The thrust bearings of a slide's screw need their outer rings clamped, and the motor bracket needs centring on the same axis. One part does both. Distances run outward from the outer ring's face.
- Outer ring: 19 mm outside, 15.5 mm inside. Inner ring: 11.5 mm outside, turning.
- Bearing block: 30 mm H7 recess, from 0.4 mm behind the ring's face to 1.5 mm in front of it; four M3 threads, evenly spaced on a 24 mm circle, 7 mm deep.
- Motor bracket: 30 mm H7 bore, starting at 1.5 mm.
- A spacer, 11 mm across, turns in the middle; a locknut, 15 mm over its corners, starts at 3.5 mm.
- Peak thrust 1,070 N either way, at up to 3,000 rpm.
- Dust must be kept from the bearing, which has its own seals on both sides.
- 600 pieces a year.

Pilot and clamping face must be square to each other, so both are turned in one chucking, from C45. The disc is 29.97 mm across and 4 mm thick: 1.5 mm sits in the block and 2.5 mm centres the bracket.

The inner side is relieved to 16 mm, 0.5 mm deep. It touches only the outer ring and stays off the turning one. The block's recess is 0.4 mm deeper than the ring's face, so all the clamping force goes into the ring. Four M3 screws at about 500 N each give 2 kN, against 1,070 N of thrust.

A lip with an 11.4 mm bore runs 0.2 mm from the spacer over 2.5 mm and holds back chips and coarse dirt without rubbing. Finer dust can pass the gap, and is left to the bearing's own seals. On the outside a second relief, 16 mm wide and 1 mm deep, makes room for the locknut, with 0.5 mm to spare behind it.

The part in CadQuery (millimetres):

```python
"""Bearing retainer. Clamps the outer rings with its face at z = 0, and is the pilot of the motor bracket."""

import cadquery as cq

THREADS = {2.5: (0.45, 2.05, 2.9, 5), 3: (0.5, 2.5, 3.4, 6), 4: (0.7, 3.3, 4.5, 7.5)}
MOUTH = 0.3  # lead-in of holes
RETAINER_T = 4
RETAINER_HOLE = 16
RETAINER_PCD = 24
RETAINER_LIP, RETAINER_INSIDE, RETAINER_OUTSIDE = 11.4, 0.5, 1  # gap seal round the spacer, set back from the inner ring and from the locknut
PILOT_D, PILOT_PLAY = 30, 0.03  # H7 bores of the block and the bracket; the retainer is turned so far under them


retainer = (
    cq.Workplane("XY")
    .circle((PILOT_D - PILOT_PLAY) / 2)
    .extrude(RETAINER_T)
    .faces("<Z or >Z")
    .edges()
    .chamfer(MOUTH)
    .faces("<Z")
    .workplane()
    .circle(RETAINER_HOLE / 2)
    .cutBlind(-RETAINER_INSIDE)
    .faces(">Z")
    .workplane()
    .cboreHole(RETAINER_LIP, RETAINER_HOLE, RETAINER_OUTSIDE)
    .faces(">Z")
    .edges(cq.selectors.RadiusNthSelector(0))
    .chamfer(MOUTH)
    .faces(">Z")
    .workplane()
    .polarArray(RETAINER_PCD / 2, 45, 360, 4)
    .hole(THREADS[3][2])
)

result = retainer
```
